A servo gear turns above the motor, on a fixed 1.5 mm pin that stands on a raised seat. Heights in mm on its axis.
- The seat is 6.9 across up to z 1.3, then a post 3.3 across up to z 3.05. The gear rests on the post.
- Driven at 9.0 by a pinion with 8 teeth, module 0.375, 20°, shift +0.5, z −0.35 to 1.75. Ratio 5, backlash 0.05.
- Drives at 9.0 a wheel with 27 teeth, module 0.5, 25°, shift −0.25, z 6.1 to 8.7. Ratio 3, backlash 0.03.
- Under that wheel turns a pinion 7.44 across, z 1.8 to 6.1.
- Another wheel turns below, its top at z −0.35. The pin's upper support starts at z 8.7.
- Delivers 0.053 N m for short times at up to 547 rpm, greased, in damp air.
- 100,000 a year.

The seat stands where a plain gear would have its hub, so this gear becomes a hat: a 40-tooth wheel as the brim, a hollow crown over the seat, and a 9-tooth pinion on top.

The crown is 9.4 mm across, which clears the neighbouring pinion by 0.6 mm, and it ends 0.3 mm under the wheel above. Its wall is 0.9 mm at the foot, and the hollow clears the seat by more than 0.3 mm.

The driving and driven forces act at opposite ends and try to tip the gear. A hub inside the crown therefore lengthens the bore to 5.5 mm, and its lower face rests on the post. The bore is 1.53 mm on the 1.5 mm pin.

It is moulded in acetal, which runs on steel and hardly swells in damp air. The pinion keeps 1 mm of rim round the pin. A wheel turns just below, so the gate's scar is sunk in a well 0.3 mm deep.

The model, in FreeCAD:

```python
"""Second gear."""

import math
import FreeCAD as App
import Part
from FreeCAD import Vector

STAGE_2 = (0.375, 8, 40, 0.5, 20, 0.85, 0.05)  # the driving pinion has few, stout teeth, which acetal fills round its own pin; this gear has the 40
STAGE_3 = (0.5, 9, 27, 0.25, 25, 0.95, 0.03)  # broad roots for the stall torque, and little backlash to hold the servo's output still
PIN_D = 1.5
GEAR_BORE = PIN_D + 0.03  # greased running fit
SECOND_FACE = 1.5
SECOND_H = 8.6
HAT_D, HAT_BORE, HAT_H, HAT_ROOF = 9.4, 7.6, 5.8, 1.1
HAT_SEAT = 3.1  # the hub inside the hat, which lengthens the bore and rests on the raised seat
HUB_D, BORE_LEAD = 3.4, 0.15  # thrust faces round the pins, and the bores' lead-in
GATE_WELL_D = 1.8
GATE_WELL_DEPTH = 0.3
SECOND_GATE_R = 5.4
ROOT_R = 0.3


def polar(radius, angle, z):
    return Vector(radius * math.cos(angle), radius * math.sin(angle), z)


def spline(points):
    curve = Part.BSplineCurve()
    curve.interpolate(points)
    return curve.toShape()


def toothed(z, module, teeth, shift, pressure_angle, addendum, backlash, phase):
    """Involute spur gear with rounded roots, at height z; a tooth stands at phase (in pitches) from +x."""
    alpha = math.radians(pressure_angle)
    pitch_r = module * teeth / 2
    base_r = pitch_r * math.cos(alpha)
    tip_r = pitch_r + module * (addendum + shift)
    root_r = pitch_r - module * (1.25 - shift)
    form_r = max(base_r, root_r + 0.3 * module)
    half_at_base = (math.pi / 2 + 2 * shift * math.tan(alpha) - backlash / 2 / module) / teeth + math.tan(alpha) - alpha
    first, last = (math.sqrt((r / base_r) ** 2 - 1) for r in (form_r, tip_r))
    rolls = [math.sqrt(first**2 + (last**2 - first**2) * k / 5) for k in range(6)]
    flank = [(base_r * math.hypot(1, t), half_at_base - t + math.atan(t)) for t in rolls]
    step = 2 * math.pi / teeth
    outline = []
    for k in range(teeth):
        middle = (phase + k) * step
        rising = [polar(r, middle - half, z) for r, half in flank]
        falling = [polar(r, middle + half, z) for r, half in reversed(flank)]
        following = polar(form_r, middle + step - flank[0][1], z)
        outline += [
            spline(rising),
            Part.Arc(rising[-1], polar(tip_r, middle, z), falling[0]).toShape(),
            spline(falling),
            Part.Arc(falling[-1], polar(root_r, middle + step / 2, z), following).toShape(),
        ]
    return Part.Face(Part.Wire(outline))


def wheel(z, stage):
    module, _, teeth, shift, pressure_angle, _, backlash = stage
    return toothed(z, module, teeth, -shift, pressure_angle, 1, backlash, 0)


def pinion(z, stage, phase=0):
    module, teeth, _, shift, pressure_angle, addendum, backlash = stage
    return toothed(z, module, teeth, shift, pressure_angle, addendum, backlash, phase)


def edges_at(part, z):
    """The level edges of a part at height z."""
    return [
        e for e in part.Edges
        if all(abs(e.valueAt(t).z - z) < 1e-4
               for t in (e.FirstParameter, (e.FirstParameter + e.LastParameter) / 2, e.LastParameter))
    ]


def longest(edges):
    return max(edges, key=lambda e: e.Length)


def gate_well(radius):
    """The well in a wheel's underside that its gate's scar stands in."""
    return Part.makeCone(GATE_WELL_D / 2, (GATE_WELL_D - GATE_WELL_DEPTH) / 2, GATE_WELL_DEPTH, Vector(radius, 0, 0))


gear = wheel(0, STAGE_2).extrude(Vector(0, 0, SECOND_FACE))
# the hat, which covers the raised seat
hat = Part.makeCone(HAT_D / 2, HAT_D / 2 - 0.1, HAT_H - SECOND_FACE, Vector(0, 0, SECOND_FACE))
gear = gear.fuse(hat).removeSplitter()
gear = gear.makeFillet(0.6, edges_at(gear, HAT_H))
gear = gear.cut(Part.makeCone(HAT_BORE / 2, HAT_BORE / 2 - 0.1, HAT_H - HAT_ROOF))
hub = Part.makeCylinder(HUB_D / 2, HAT_H - HAT_ROOF - HAT_SEAT, Vector(0, 0, HAT_SEAT))
gear = gear.fuse(hub).removeSplitter()
gear = gear.makeFillet(ROOT_R, [longest(edges_at(gear, HAT_H - HAT_ROOF))])
gear = gear.makeFillet(ROOT_R, [longest(edges_at(gear, SECOND_FACE))])
gear = gear.fuse(pinion(HAT_H, STAGE_3).extrude(Vector(0, 0, SECOND_H - HAT_H))).removeSplitter()
gear = gear.cut(Part.makeCylinder(GEAR_BORE / 2, SECOND_H, Vector(0, 0, HAT_SEAT)))
gear = gear.cut(Part.makeCone(GEAR_BORE / 2 + BORE_LEAD, GEAR_BORE / 2, BORE_LEAD, Vector(0, 0, HAT_SEAT)))
gear = gear.cut(gate_well(SECOND_GATE_R))

result = gear
Part.show(result)
```
